Two columns of steel tube, 120.65 outside with a 12.7 wall, carry a beam over a machine's spindle, and each tube needs a flange at both ends: 240 a year. Every flange bolts to a faced pad with four M12 threads on a 150 circle, on the diagonals, and an 80 hole in the middle for hoses and cables. Two dowels of 10 diameter stand 10 out of the pad, 62 to the front and back of the column's axis, and place the beam to about 0.1 mm. A column carries down some 3,000 N. A table edge passes 97 from the axis, and the pad with its side walls is 200 wide.

The load is slight and the place of the beam matters, so the shape serves welding and location. The flange is a disc of S235, turned to 180 diameter and 24 thick; facing after welding takes 2 off the mating side and leaves the 22 drawn.

A recess of 121, 4 deep, centres the tube for welding. The bore of 80 continues the pad's opening. Four M12 screws sit in counterbores 20 wide and 12 deep, which hide the heads and leave 10 of steel under them. Between a counterbore and the tube there is 4.5 to 5 mm, and the weld must stay within that.

Welding pulls a flange out of square. The mating faces are therefore faced, and the two dowel holes reamed, only on the finished column. These holes are 12 deep, so the dowels don't touch bottom.

The part in CadQuery (millimetres):

```python
"""Column flange."""

import cadquery as cq

SLIP_FIT = 0.025  # play round a dowel, on the radius
COLUMN_D = 120.65
COLUMN_FLANGE_D, COLUMN_FLANGE_T, COLUMN_BOLT_R, COLUMN_WAY_D, COLUMN_SEAT, COLUMN_BOLT_SUNK = 180, 22, 75, 80, 4, 12
DOWEL_R = 62
DOWEL_D = 10
DOWEL_OUT = 10
CLEAR = {3: 3.4, 4: 4.5, 5: 5.5, 6: 6.6, 8: 9, 10: 11, 12: 13.5}
CAP_HEAD = {4: (7, 3), 5: (8.5, 4), 6: (10, 5), 8: (13, 6), 10: (16, 8), 12: (18, 10)}  # ISO 4762: head, key
COUNTERBORE = {d: head + 2 for d, (head, _) in CAP_HEAD.items()}

part = (
    cq.Workplane("XY")
    .circle(COLUMN_FLANGE_D / 2)
    .extrude(COLUMN_FLANGE_T)
    .edges("%CIRCLE")
    .chamfer(1.5)
    .faces(">Z")
    .workplane(origin=(0, 0, 0))
    .hole(COLUMN_WAY_D)
    .faces(">Z")
    .workplane(origin=(0, 0, 0))
    .circle((COLUMN_D + 0.35) / 2)
    .cutBlind(-COLUMN_SEAT)
    .faces(">Z")
    .workplane(origin=(0, 0, 0))
    .polarArray(COLUMN_BOLT_R, 45, 360, 4)
    .cboreHole(CLEAR[12], COUNTERBORE[12], COLUMN_BOLT_SUNK)
)

dowel_holes = (
    cq.Workplane("XY")
    .polarArray(DOWEL_R, 90, 360, 2)
    .circle(DOWEL_D / 2 + SLIP_FIT)
    .extrude(DOWEL_OUT + 2)
)

result = part.cut(dowel_holes)
```
